Between the inner rings of two ball bearings in a drone motor, this part keeps their distance and passes on the clamp load of an M6 screw, taken as 5 kN at most. Measured from the lower bearing's upper face, the other bearing begins at 17 mm. Both inner rings have a 15 mm bore and are 19.2 mm across; a 15 mm shaft runs through, and the part turns with it at up to 4,440 rpm inside a fixed tube of 25 mm bore. It is dropped into the tube before the shaft arrives, with nothing else to hold it. The motor needs one, so 15,000 a year.

A plain sleeve would do the running job, but at assembly it could slide off centre and block the shaft. So a collar 24.4 mm across and 2 mm wide stands at mid-length. With 0.3 mm a side in the 25 mm tube it holds the sleeve close enough to the axis for the shaft to find it, and doesn't touch in running. In the middle, it works whichever end is up.

The sleeve is 17 mm long and 18.5 mm outside, less than the inner rings' 19.2 mm, so it can't rub on the seals or outer rings. Its bore is 15.1 mm, free on the shaft, with 0.4 mm chamfers.

At the chamfered ends 70 mm² is left: 5 kN gives 71 MPa, well within 6061-T6. Aluminium keeps it light, and it is turned from bar, one end in each set-up.

CAD program (OpenSCAD, mm):

```openscad
// Spacer.

$fn = 96;

LEAD_IN = 0.4;
GLUE = 0.05;  // here the play on the shaft, a side; the spacer isn't glued
SHAFT_D = 15;
BEARING_W = 7;
BEARING_SPAN = 24;
SPACER_D = 18.5;
GUIDE_D = 24.4;
GUIDE_W = 2;
SPACER_L = BEARING_SPAN - BEARING_W;

// The collar keeps it on the axis until the shaft is through.
function spacer_outline() =
    let (r = SPACER_D / 2, guide = GUIDE_D / 2, low = (SPACER_L - GUIDE_W) / 2, high = (SPACER_L + GUIDE_W) / 2)
    [[r, 0], [r, low], [guide, low], [guide, high], [r, high], [r, SPACER_L]];

module spacer() {
    r = SHAFT_D / 2 + GLUE;
    rotate_extrude()
        polygon(concat(
            [[r + LEAD_IN, 0]],
            spacer_outline(),
            [[r + LEAD_IN, SPACER_L], [r, SPACER_L - LEAD_IN], [r, LEAD_IN]]
        ));
}

spacer();
```
